- Job: one of two identical side plates, 76 mm apart, that form the upper link of a rover's arm.
- Datum: shoulder axis; x along the link, y across.
- Pins: 12 mm shoulder screws, ground to size, at x = 0 (shoulder), 236 (lifting actuator), 310 (elbow actuator) and 543 mm (elbow), all on y = 0.
- Cross stays: M5 bolts through 10 mm tubes at (140, 12), (268, 22) and (431, 22), placed clear of the actuators.
- Loads per plate: 1,000 N at each actuator pin at stall; 28 N m bending at x = 236 with full payload.
- Room: a turntable lies 32 mm below the shoulder axis, and the link swings from upright to 72° forward.
- The pins must not rattle, or the gripper wanders.
- Outdoors, dusty. Two a year.

Play at the shoulder grows along the whole arm, so the four pin holes matter most. The outline is laser-cut from 6 mm 6061 sheet, then the pin holes are reamed to 12.03 mm with a lead-in on one face.

The plate is deepest near the actuators, where it bends most: the radius is 30 mm at the shoulder, 35 mm at x = 300 and 27 mm at the elbow. At x = 236, with its holes taken off, the section modulus is about 3,800 mm³, so 28 N m gives 7 MPa. Under an actuator pin, 1,000 N on 12 × 6 mm is 14 MPa.

The 30 mm end clears the turntable by 2 mm. Three 5.5 mm holes take the stays, and there is one spare hole of the same size. Both plates are the same piece.

The model, in FreeCAD:

```python
"""Upper arm plate."""

import math
import FreeCAD as App
import Part
from FreeCAD import Vector

CLEAR = {3: 3.4, 4: 4.5, 5: 5.5, 6: 6.6, 8: 8.4}  # clearance holes
EDGE = 0.5
UPPER_ARM = 543
ARM_T = 6
UPPER_OUTLINE = [(0, 30), (300, 35), (UPPER_ARM, 27)]  # place along the link, radius
SHOULDER_ROD, ELBOW_FOOT, UPPER_STAYS, UPPER_SPARE_HOLE = 236, 310, [(140, 12), (268, 22), (431, 22)], (232, -22)
PIN_D = 12
PIN_HOLE = PIN_D + 0.03


def holes(shape, top, points, d, depth):
    for x, y in points:
        shape = shape.cut(Part.makeCylinder(d / 2, depth, Vector(x, y, top - depth)))
    return shape


def seats(shape, top, points, d, depth, edge=EDGE):
    """Bores with a lead-in."""
    shape = holes(shape, top, points, d, depth)
    for x, y in points:
        shape = shape.cut(Part.makeCone(d / 2 - edge, d / 2 + edge, 2 * edge, Vector(x, y, top - 2 * edge)))
    return shape


def lever(stations):
    """The outline of a band laid anticlockwise round circles (x, y, radius)."""
    circles = [(x, 0, r) for x, r in stations + stations[-2:0:-1]]
    normals = [math.atan2(b[1] - a[1], b[0] - a[0]) - math.acos((a[2] - b[2]) / math.hypot(b[0] - a[0], b[1] - a[1])) for a, b in zip(circles, circles[1:] + circles[:1])]
    on = lambda c, t: Vector(c[0] + c[2] * math.cos(t), c[1] + c[2] * math.sin(t), 0)
    edges = []
    for k, c in enumerate(circles):
        before, after = normals[k - 1], normals[k]
        edges.append(Part.Arc(on(c, before), on(c, before + (after - before) % math.tau / 2), on(c, after)).toShape())
        edges.append(Part.LineSegment(on(c, after), on(circles[(k + 1) % len(circles)], after)).toShape())
    return Part.Face(Part.Wire(edges))


UPPER_PINS = [(x, 0) for x in (0, SHOULDER_ROD, ELBOW_FOOT, UPPER_ARM)]

part = lever(UPPER_OUTLINE).extrude(Vector(0, 0, ARM_T))
part = seats(part, ARM_T, UPPER_PINS, PIN_HOLE, ARM_T)
part = holes(part, ARM_T, UPPER_STAYS + [UPPER_SPARE_HOLE], CLEAR[5], ARM_T)

result = part
Part.show(result)
```
